- One of two side plates that carry the elbow shaft at the end of a robot's upper arm.
- Datum: the elbow's axis, x along the upper arm toward the forearm, z up.
- Bolted to the arm by three M5 bolts at x −138, −120 and −102, z −12. The arm is 25 high.
- Flange bearing on the outer face: 8 mm shaft, two M4 screws at (±18.5, 0), feet 5 thick.
- Angle sensor outside the bearing: two M3 screws at (0, ±20).
- M8 × 1 inductive switch at (−47, −5), where it sees the moving joint at both ends of its range.
- A 2.5 mm hexagon key must reach a clutch screw behind the plate at (−15.4, −18.4).
- Load: 510 N at the shaft along x, when the arm is struck.
- Chlorine spray.
- 5 a year.

The load runs along the plate, but the bearing on the outer face holds the shaft about 7 mm outside the plate's middle. A flat plate is strong enough for both. I laser-cut it from 6061-T6 and tap the threads in a jig. Chlorine spray pits bare 6061-T6, soonest round stainless screws, so the plate is then anodised 20 µm thick and sealed. The threads are masked, as the coating would make them tight. That leaves them bare, so the screws and the switch go in with sealing paste. The coating narrows the plain holes by about 0.02 mm, which their clearance easily takes.

The shaft's pull lies 12 mm above the bolts, and 13 mm above the plate's middle there. At the hole of the nearest bolt, where the plate is about 27 mm high, 510 N gives 5 MPa of tension and 510 × 13 / 610 = 11 MPa of bending. The bearing's middle lies 7.3 mm outside the plate's, which adds at most 510 × 7.3 / 90 = 41 MPa of sideways bending. Together that is 57 MPa, where 6061-T6 yields at 240. Strength therefore doesn't set the thickness; the threads do. At 5 mm, M4 × 10 screws through the bearing's 5 mm feet get 5 mm of thread.

The outline follows the holes. A 12.5 mm radius matches the arm's height at the bolts, and a 32 mm radius round the shaft covers the bearing and the sensor's screws. A hollow of 80 mm radius joins them on top.

The shaft passes through an 11 mm hole. A 5 mm hole lets the hexagon key through, so the clutch can be set on the built arm.

CAD program (FreeCAD, mm):

```python
"""Right elbow plate. 6061-T6, anodised 0.02 thick and sealed after tapping, with the threads masked."""

import FreeCAD as App
import Part
from FreeCAD import Vector
from math import acos, atan2, cos, degrees, dist, radians, sin

CLEAR = {2.5: 2.9, 3: 3.4, 4: 4.5, 5: 5.5, 6: 6.6}  # ISO 273 clearance holes
PROFILE = 25
HALF = PROFILE / 2
FLANGE_BEARING = {12: dict(holes=48, screw=6, ear=7.5, foot=5.5, boss=38, high=11, ball=26, collar=18, total=16.5, set=4),  # KFL001
                  8: dict(holes=37, screw=4, ear=5.5, foot=5, boss=27, high=8.5, ball=20, collar=13, total=12.5, set=3)}  # KFL08
POT_HOLES = 40
ELBOW = (480, 12)
ELBOW_PLATE_T = 5
ELBOW_PLATE_R = 32
ELBOW_BOLTS = (342, 360, 378)
ELBOW_SENSOR = (433, 7)
ELBOW_SHAFT_D = 8
EAR_SCREW = 24
KEY_HOLE, KEY_HOLE_ANGLE = 5, 50  # diameter; with the elbow at this angle a hexagon key reaches the clutch screw


def polar(r, angle, centre=(0, 0)):
    return Vector(centre[0] + r * cos(radians(angle)), centre[1] + r * sin(radians(angle)), 0)


def ring(pcd, count, start=0, centre=(0, 0)):
    return [polar(pcd / 2, start + 360 * k / count, centre) for k in range(count)]


def lobes(circles):
    """The outline that a string takes round circles (x, y, r), counter-clockwise. r = 0 is a corner, r < 0 a hollow."""
    ways = [degrees(atan2(b[1] - a[1], b[0] - a[0]) - acos((a[2] - b[2]) / dist(a[:2], b[:2]))) for a, b in zip(circles, circles[1:] + circles[:1])]
    edges = []
    for k, (x, y, r) in enumerate(circles):
        after = circles[(k + 1) % len(circles)]
        turn = (ways[k] - ways[k - 1]) % 360 - 360 * (r < 0)
        if r:
            edges.append(Part.Arc(*[polar(r, ways[k - 1] + turn * f, (x, y)) for f in (0, 0.5, 1)]).toShape())
        edges.append(Part.LineSegment(polar(r, ways[k], (x, y)), polar(after[2], ways[k], after)).toShape())
    return Part.Face(Part.Wire(edges))


def drill(shape, d, depth, points):
    return shape.cut([Part.makeCylinder(d / 2, depth, p) for p in points])


def make_left_elbow_plate():
    part = lobes([(ELBOW_BOLTS[0] - 2, 0, HALF), (*ELBOW, ELBOW_PLATE_R), (ELBOW[0] - 90, HALF + 80, -80)]).extrude(Vector(0, 0, ELBOW_PLATE_T))
    part = drill(part, CLEAR[5], ELBOW_PLATE_T, [Vector(x, 0, 0) for x in ELBOW_BOLTS])
    part = drill(part, ELBOW_SHAFT_D + 3, ELBOW_PLATE_T, [Vector(*ELBOW, 0)])
    part = drill(part, 4, ELBOW_PLATE_T, ring(FLANGE_BEARING[ELBOW_SHAFT_D]["holes"], 2, 0, ELBOW))
    part = drill(part, KEY_HOLE, ELBOW_PLATE_T, [polar(EAR_SCREW, 180 + KEY_HOLE_ANGLE, ELBOW)])
    return part


def make_right_elbow_plate():
    """It carries the angle sensor, and a limit switch that the moving joint covers at both ends of its range.
    The origin is on the shoulder's axis, and the elbow's axis is at (480, 12). x runs along the upper arm, y is up, and z = 0 is the outer face."""
    part = make_left_elbow_plate()
    part = drill(part, 3, ELBOW_PLATE_T, ring(POT_HOLES, 2, 90, ELBOW))
    part = drill(part, 8, ELBOW_PLATE_T, [Vector(*ELBOW_SENSOR, 0)])  # M8 x 1
    return part


result = make_right_elbow_plate()
Part.show(result)
```
